In a lung exerciser, a small stream of air is drawn from the closed top of an upright cylinder. This part rises with it and shows the volume breathed in.

- Bore: 50.00 mm, 50.01 at the top, moulded in two halves.
- Rests on ledges, and stops under shelves after a rise of 113 mm. Both lie in the segments of the bore more than 22 mm to either side of the axis.
- Its top edge is the reading line, 25 mm above the ledges at rest.
- Must lift at 40 Pa or less and sink back under its own weight.
- The stream is 18.6 mL/s; no more than 3 mL/s may leak past at 35 Pa, even with the part against the wall.
- Dry room air, no lubricant; easy to see through a clear wall.
- 500,000 a year, cheap. Sorting by size is allowed.

A rubbing seal is ruled out by the weight available, so a narrow dry gap does the sealing. At 49.825 mm diameter the gap is 0.0875 mm, and over a 25 mm skirt it leaks about 0.7 mL/s centred and 1.8 against the wall. Half the height would double that.

The drum is closed on top and open below, injection moulded in white polystyrene. With a 1.1 mm wall, thickening slightly toward the crown inside, it weighs 6.9 g and lifts at 0.068 N / 1963 mm² = 35 Pa.

Draft on the outside would open the gap, so the side is parallel and formed by two side splits. They also form the two fine lines that edge a 5 mm band. The splits meet on flats 0.05 mm deep, which keep any flash off the bore. A gate in the middle of the crown helps it stay round. Mouldings vary more than the gap allows, so they are sorted in 0.03 mm steps and matched for 0.16 to 0.19 mm of play in the 50.00 mm bore. At the top, which is 0.01 wider, that is 0.2 at most, and leaks 2.7 mL/s against the wall. A looser match, with 0.23 mm of play, would leak about 4 mL/s, which misses the 3 asked for. Even a 49.8 mm drum would fall just outside the match: at the top it would have 0.21 mm of play and leak 3.1 mL/s. So the mould aims at the middle of the match, 49.825 mm.

The part in CadQuery (millimetres):

```python
"""Piston. A drum, open below. Its side is parallel, so that it seals over its whole height; two fine lines edge its band."""

from math import radians, tan
import cadquery as cq

FINE_DRAFT = 0.6
BORE = 50
PISTON_H, PISTON_EDGE_R, BAND_AT, BAND_H, BAND_LINE = 25, 0.6, 11.5, 5, 0.15
# Pistons are sorted by diameter in steps of 0.03, and matched to the bore for 0.16 to 0.19 of play. The gap is half the middle of that.
PISTON_GAP, PISTON_WALL, PISTON_FLAT = 0.0875, 1.1, 0.05  # the wall sets its weight; two flats keep the mould's split lines off the bore


def slope(angle):
    return tan(radians(angle))


def line(z):
    return (r, z - 2 * BAND_LINE), (r - BAND_LINE, z), (r, z + 2 * BAND_LINE)


r, ceiling = BORE / 2 - PISTON_GAP, PISTON_H - PISTON_WALL
section = (
    cq.Sketch()
    .polygon([
        (0, ceiling), (r - PISTON_WALL - ceiling * slope(FINE_DRAFT), ceiling), (r - PISTON_WALL, 0), (r, 0),
        *line(BAND_AT - BAND_H / 2), *line(BAND_AT + BAND_H / 2), (r, PISTON_H), (0, PISTON_H), (0, ceiling),
    ])
    .vertices(cq.selectors.BoxSelector((r / 2, BAND_AT + BAND_H, -1), (2 * r, 2 * PISTON_H, 1)))
    .fillet(PISTON_EDGE_R)
)
piston = (
    cq.Workplane("XZ")
    .placeSketch(section)
    .revolve(360, (0, 0), (0, 1))
    .intersect(cq.Workplane("XY").box(2 * (r - PISTON_FLAT), 2 * BORE, 4 * PISTON_H))
)

result = piston
```
